A tracked robot has a hand-set bar behind its hull that stops it going over backwards. The bar hangs on an 8 mm thick tongue on the outside of the rear wall, on the centre line. This part stiffens the hull inside, behind the tongue.

Datum: the corner where the inner faces of wall and floor would meet.
- Hull: 4 mm 5052 aluminium sheet, welded, coated when complete. A 45° chine cuts the corner from 37.7 mm up the wall to 37.7 mm along the floor; inner bend radius 6 mm.
- The tongue meets the wall from 43 to 100 mm up.
- Load: 145 N·m in the tongue's plane, to be led into chine and floor.
- Keep free: socket nuts on the wall from 106 mm up; a tray 86 mm up, starting 51 mm from the wall; a drain screw 121 mm along the floor.
- 60 a year.

The wall is only 4 mm thick, so the tongue's moment has to pass straight through it into something deep. A flat rib in the same plane does that. I cut it by laser from 8 mm 5052-H32: the tongue's thickness, and an alloy that welds to the hull. It is welded in and coated with it.

The rib runs 95 mm up the wall, behind nearly all of the tongue, and 100 mm along the floor, which stops well short of the drain screw. Between them it follows the chine, so the weld is continuous. Its two corners there are rounded 8 mm to clear the 6 mm bends.

The free edge slopes from 16 mm wide at the top to 8 mm high at the toe, and passes under the tray. Across the chine the rib is still 51 mm deep: 145,000 / (8 x 51² / 6) = 42 MPa, low enough for metal softened by welding.

CAD program (FreeCAD, mm):

```python
"""Keel rib."""

from math import pi, tan

import FreeCAD as App
import Part
from FreeCAD import Vector

HULL_REAR = -355
KEEL_Z = 70
CHINE = 40
PAN_T = 4
FLOOR_Z = KEEL_Z + PAN_T
FLIP_Z = 105
QUADRANT_T = 8


def outline(corners, thickness):
    """Extrudes a polygon; a third number rounds that corner."""
    points = [Vector(c[0], c[1], 0) for c in corners]
    shape = Part.Face(Part.makePolygon(points + points[:1])).extrude(Vector(0, 0, thickness))
    for x, y, r in (c for c in corners if len(c) == 3):
        middle = Vector(x, y, thickness / 2)
        shape = shape.makeFillet(r, [e for e in shape.Edges if e.CenterOfMass.distanceToPoint(middle) < 0.001])
    return shape


def make_keel_rib():
    """Inside the hull, in line with the tongue (the quadrant), it leads the bar's moment into the chine and the floor.

    Drawn in side view, x forward and y up, from the hull's origin: the corner of wall and floor is at (-351, 74).
    """
    wall, knee = HULL_REAR + PAN_T, CHINE - PAN_T * (1 - tan(pi / 8))
    return outline([
        (wall, FLIP_Z + 64),
        (wall, FLOOR_Z + knee, 8),
        (wall + knee, FLOOR_Z, 8),
        (wall + 100, FLOOR_Z),
        (wall + 100, FLOOR_Z + 8, 4),
        (wall + 16, FLIP_Z + 64, 4),
    ], QUADRANT_T)


result = make_keel_rib()
Part.show(result)
```
